A prosthetic thumb is closed by two shells that meet on its middle plane, with the drive between them. Design the shell on the +y side; 100 a year. Datum is the base pivot, x toward the tip, z to the back.

- Pivots: 4.5 mm, at x 0 and 75. Their heads bear 13 and 11 mm from the middle plane. The base ear takes 320 N.
- Tip hub: 17.9 mm wide in all.
- Bracket on the base pivot: 13.4 wide, turns between the ears and stays below x 6.
- A 2 mm steel link runs lengthwise, centred at y 7.85, and moves as the thumb bends. It is 4.5 mm wide; its pins go from (2.3, 6.9) and (77.4, −6.4) with the thumb open to (−2, 7) and (73, −6.6) with it closed.
- Motor: 12 × 31 mm, from x 17, axis at z 4.3. Its six wires return along the back.
- Screw tube: 9 mm, x 17 to 59, axis at z −6.3. Its mouth is pressed sideways with 230 N. Its head, 12.4 mm, lies behind the motor plate, x 10.2 to 13.
- Nut: 6.4 mm, slides out of the tube as far as x 70. A clevis link, 4.4 mm wide, slants from it toward −z to the tip.
- Gears: 16 mm across on the tube's axis and 6.8 mm on the motor's, both between x 7.3 and 10.3.
- Motor plate: 13.4 wide, x 13 to 17, z −13 to 11.7 with a half-round lower end, takes 560 N along x.
- The other shell has a hole for a 2.2 mm tapping screw at (59, 3.6).

Stay within 14 mm of the middle plane.

The shell is bed, bearing and outer skin at once. I sinter it in PA12 and ream both pivot holes in one jig.

The drive lies in half-round beds, 12.5 mm for the motor and 9.2 mm for the tube. A slot with 0.1 mm of play all round grips the motor plate, so the 560 N go into the shell along its edge, above and below the link's way. A channel along the back holds the wires.

The link needs free space between drive and skin, which would leave the tube's mouth without support. So from x 48.5 to 60 a web inside the link ties the tube's bed to the back of the shell. The link passes it through a short tunnel between y 6.4 and 9.2.

The base ear is 3.8 mm thick: 320 / (4.5 × 3.8) = 19 MPa. The tip ear is 1.8 mm.

One screw near the web draws the halves together; the pivots hold the ends. Four slanting flutes roughen the shoulder for grip.

The model, in CadQuery:

```python
"""Thumb inner shell."""

import math
import cadquery as cq

PIVOT_D = 4.5
PIVOT_SEAT_D = 6.4
LANE_TOP = 4
DRIVE_AT = (-56.5, 0, -14)
MODULE = 0.4
PINION_TEETH = 15
WHEEL_TEETH = 38
MOTOR_Z = MODULE * (PINION_TEETH + WHEEL_TEETH) / 2
MOTOR_D = 12
MOTOR_L = 31
PLATE_T = 4
PLATE_W = 13.4
PLATE_TOP = LANE_TOP - DRIVE_AT[2]
TUBE_D = 9
TUBE_HEAD = 12.4
THUMB_LENGTH = 75
THUMB_DRIVE_AT = (17, 0, -6.3)
THUMB_ROOM = 9.2
THUMB_WEB_X, THUMB_WEB_Y = (48.5, 60), 6.4  # inside each link a web ties the tube's bed to the shell's back, against the clevis link's side pull
THUMB_GRIPS, THUMB_BOSS_D = (26, 22), 11  # between the heads of base and tip pivot; 320 N press the base ear with 19 MPa
SHELL_SCREW, WIRE_GRIP = (59, 3.6), (28, 0, 11.6)
FLUTES, FLUTE_SIZE, FLUTE_ANGLE = [(41.5 + 4.2 * k, 4.5 - 0.7 * k, 8 - 0.6 * k) for k in range(4)], (2.2, 1), 72  # lower end and length; width and depth
THUMB_ROWS = [(-7, 11.4, -14, 13.6, 3.2), (11, 11.5, -15.7, 13.8, 3.1), (28, 11.8, -12.6, 13.8, 3), (45, 11.8, -12.2, 13.9, 2.7), (58, 11.5, -12.4, 11, 2.7), (69, 11.4, -13, 8.4, 3), (82, 11.4, -13, 8, 3.4)]


def polar(radius, angle):
    return radius * math.cos(math.radians(angle)), radius * math.sin(math.radians(angle))


def rod(start, d, length):
    """A round along X."""
    return cq.Workplane("YZ", origin=start).circle(d / 2).extrude(length)


def cross(at, d, y0=-30, y1=30):
    """A round along Y through the point (x, z) of a side view."""
    return cq.Workplane("XZ", origin=(at[0], y0, at[1])).circle(d / 2).extrude(y0 - y1)


def block(xs, ys, zs):
    return (
        cq.Workplane("XY")
        .box(xs[1] - xs[0], ys[1] - ys[0], zs[1] - zs[0], centered=False)
        .translate((xs[0], ys[0], zs[0]))
    )


def outline(plane, corners):
    """A closed wire through corners (u, v) or (u, v, radius)."""
    spots, ends = [cq.Vector(c[0], c[1], 0) for c in corners], []
    for k, corner in enumerate(corners):
        here = spots[k]
        if len(corner) < 3:
            ends.append((here, None, here))
            continue
        back, on = (spots[k - 1] - here).normalized(), (spots[(k + 1) % len(spots)] - here).normalized()
        half = math.acos(back.dot(on)) / 2
        reach = corner[2] / math.tan(half)
        ends.append((here + back * reach, here + (back + on).normalized() * (corner[2] * (1 / math.sin(half) - 1)), here + on * reach))
    path = plane.moveTo(ends[-1][2].x, ends[-1][2].y)
    for first, middle, last in ends:
        path = path.lineTo(first.x, first.y)
        if middle is not None:
            path = path.threePointArc((middle.x, middle.y), (last.x, last.y))
    return path.close()


def side_prism(corners, half):
    """A side view (x, z), half as wide to each side."""
    return outline(cq.Workplane("XZ"), corners).extrude(half, both=True)


def plan_prism(corners, z0, z1):
    return outline(cq.Workplane("XY", origin=(0, 0, z0)), corners).extrude(z1 - z0)


def oval(x, y0, y1, z0, z1, fullness):
    """A superellipse across X."""
    spots = []
    for k in range(20):
        c, s = polar(1, 18 * k + 9)
        r = (abs(c) ** fullness + abs(s) ** fullness) ** (-1 / fullness)
        spots.append(cq.Vector(x, (y0 + y1) / 2 + r * c * (y1 - y0) / 2, (z0 + z1) / 2 + r * s * (z1 - z0) / 2))
    edge = cq.Edge.makeSpline(spots, periodic=True, parameters=list(range(len(spots) + 1)))
    return cq.Wire.assembleEdges([edge])


def digit_skin(rows, inset=0):
    ovals = [oval(x, inset - half, half - inset, z0 + inset, z1 - inset, n) for x, half, z0, z1, n in rows]
    return cq.Workplane(obj=cq.Solid.makeLoft(ovals))


def plate_outline(plane, gap=0):
    half = PLATE_W / 2 + gap
    return outline(plane, [(-half, PLATE_TOP + gap, 0.6), (-half, -half, half - 0.1), (half, -half, half - 0.1), (half, PLATE_TOP + gap, 0.6)])


def thumb_body():
    x, _, z = THUMB_DRIVE_AT
    end, seat = (THUMB_LENGTH, 0), THUMB_GRIPS[1] / 2

    # a grip on both shoulders
    flutes = cq.Workplane("XZ")
    for u, v, length in FLUTES:
        du, dv = polar(length / 2, FLUTE_ANGLE)
        flutes = flutes.moveTo(u + du, v + dv).slot2D(length, FLUTE_SIZE[0], FLUTE_ANGLE)
    flutes = flutes.extrude(14, both=True).cut(digit_skin(THUMB_ROWS, FLUTE_SIZE[1]))

    # at both ends, with the way of the two links between them
    forks = side_prism(
        [(-8, 19), (7, 19), (7, 8.8), (69.4, -2.2), (69.4, 12), (83, 12), (83, -18), (65, -18), (65, -7.6), (7, 2.5), (7, -19), (-8, -19)],
        THUMB_ROOM,
    ).cut(block(THUMB_WEB_X, (-THUMB_WEB_Y, THUMB_WEB_Y), (-20, 20)))

    side = (
        side_prism(
            [(-2, -6.1), (6, -9), (6, -17), (62, -17), (64, -10, 4), (71, -6.4, 6), (THUMB_LENGTH + 1.5, -5), (THUMB_LENGTH + 2, 4.8), (62, 11.6), (50, 18), (6, 18), (6, 9), (-2, 6.1)],
            14,
        )
        .union(cross((0, 0), 2 * 6.5, -14, 14))
        .union(cross(end, 2 * 5.3, -14, 14))
    )
    thumb = (
        digit_skin(THUMB_ROWS)
        .intersect(side)
        .union(cross((0, 0), THUMB_BOSS_D, -THUMB_GRIPS[0] / 2, THUMB_GRIPS[0] / 2))
        .cut(forks)
        .cut(plan_prism([(63, -3.5, 3), (72, -3.5), (72, 3.5), (63, 3.5, 3)], -3, 14))
    )

    # the drive's bed
    thumb = (
        thumb.cut(rod((6, 0, z), 16.8, 4.7))
        .cut(rod((6, 0, z), TUBE_HEAD + 0.3, 7))
        .cut(rod((6, 0, z + MOTOR_Z), 8.4, 4.7))
        .cut(rod((x, 0, z + MOTOR_Z), MOTOR_D + 0.5, MOTOR_L + 0.5))
        .cut(rod((x, 0, z), TUBE_D + 0.2, 52))
        .cut(plate_outline(cq.Workplane("YZ", origin=(x + 0.1, 0, z)), 0.1).extrude(-PLATE_T - 0.2))
        .cut(block((60, 70), (-3, 3), (-15, z)))
    )

    # the motor's wires
    grip = block((-1.5, 1.5), (-2.5, 2.5), (-1, 1.4)).cut(block((-2, 2), (-1, 1), (-2, 1)))
    thumb = thumb.cut(
        side_prism([(5, 18), (24, 18), (26, 12.7), (49, 12.6, 6), (55.5, 9.3, 4), (55.5, 2.5), (5, 2.5)], 2.2)
    ).union(grip.translate(WIRE_GRIP))

    return (
        thumb.cut(cross((0, 0), PIVOT_D))
        .cut(cross(end, PIVOT_D))
        .cut(cross(end, PIVOT_SEAT_D, seat))
        .cut(cross(end, PIVOT_SEAT_D, y1=-seat))
        .cut(flutes)
    )


shell = (
    thumb_body()
    .intersect(block((-10, 90), (0, 20), (-20, 20)))
    .cut(cross(SHELL_SCREW, 2.5))
    .cut(cross(SHELL_SCREW, 4.6, 3))
)

result = shell
```
